- Plain bearing for the small hinges of a prosthetic hand: two at each of five knuckles and two at each of four middle joints, so 2,700 a year.
- Pin: 2.94 mm stainless steel, swinging slowly through 80 degrees at most.
- Seats: 4.0 mm holes in aluminium. At the knuckle the cheek is 2.5 mm thick, or 2.0 mm behind a recess. At the middle joint two bushes enter a 5 mm tongue from both sides.
- A flat steel link slides past one face of each finger joint. Its round eyes, 4.6 mm across, are centred 4.5 mm from the knuckle axis and 5.1 mm from the middle axis. They must not catch on the bearing or drop behind it.
- Worst load on one bush: about 500 N, nearly at standstill. Greased.

One size for every hinge keeps 2,700 pieces a year to a single bar job on the lathe. Phosphor bronze suits a slow, greased steel pin.

The body is 4.03 mm across for a 0.03 mm press fit, with a tapered lead-in. It is 2 mm long, which just fills the recessed cheek, and two of them leave 1 mm between them in the tongue. The bore is 3.0 mm and closes about 0.02 mm when pressed, so the pin runs with some 0.04 mm of play. With its flange the bush bears over 2.4 mm: 500 / (3 x 2.4) = 69 MPa, acceptable at a standstill.

The link decides the flange. At the middle joint the eye's inner edge comes to 5.1 - 2.3 = 2.8 mm from the axis. A 6 mm flange reaches 3.0 mm, so the eye always overlaps its face and can't slip behind it. The flange is 0.4 mm thick, to save width.

The part in CadQuery (millimetres):

```python
"""Bush, drawn at its place in the whole arm: in the index finger's knuckle, tilted and away from the origin. make_bush() alone gives it about Z, with the flange's seat at z = 0."""

import cadquery as cq

ARM_HEIGHT = 42.7
MIDDLE_KNUCKLE, HAND_YAW, HAND_PITCH = (-70, -6, -11), 4, 12
FINGER_PITCH = 18
INDEX = (0, FINGER_PITCH, 1)
CHEEK_IN = 5.5
PIN_HOLE = 3
BUSH_D = 4.03
BUSH_LENGTH = 2
BUSH_FLANGE = (6, 0.4)
ARM = cq.Location((0, 0, ARM_HEIGHT))
HAND = cq.Location(MIDDLE_KNUCKLE, (0, 0, 1), 180 - HAND_YAW) * cq.Location((0, 0, 0), (0, 1, 0), HAND_PITCH)


def knuckle():
    """The frame of a digit's knuckle: the joint's axis is Y."""
    return HAND * cq.Location(INDEX)


def turned(profile):
    """A solid of revolution about Z from its half section (radius, z)."""
    return cq.Workplane("XZ").polyline(profile).close().revolve(360, (0, 0, 0), (0, 1, 0))


def make_bush():
    flange, high = BUSH_FLANGE
    return turned([
        (PIN_HOLE / 2, high),
        (PIN_HOLE / 2, -BUSH_LENGTH),
        (BUSH_D / 2 - 0.15, -BUSH_LENGTH),
        (BUSH_D / 2, 0.3 - BUSH_LENGTH),
        (BUSH_D / 2, 0),
        (flange / 2, 0),
        (flange / 2, high),
    ])


place = ARM * knuckle() * cq.Location((0, -CHEEK_IN, 0), (1, 0, 0), -90)

result = cq.Workplane(obj=make_bush().val().moved(place))
```
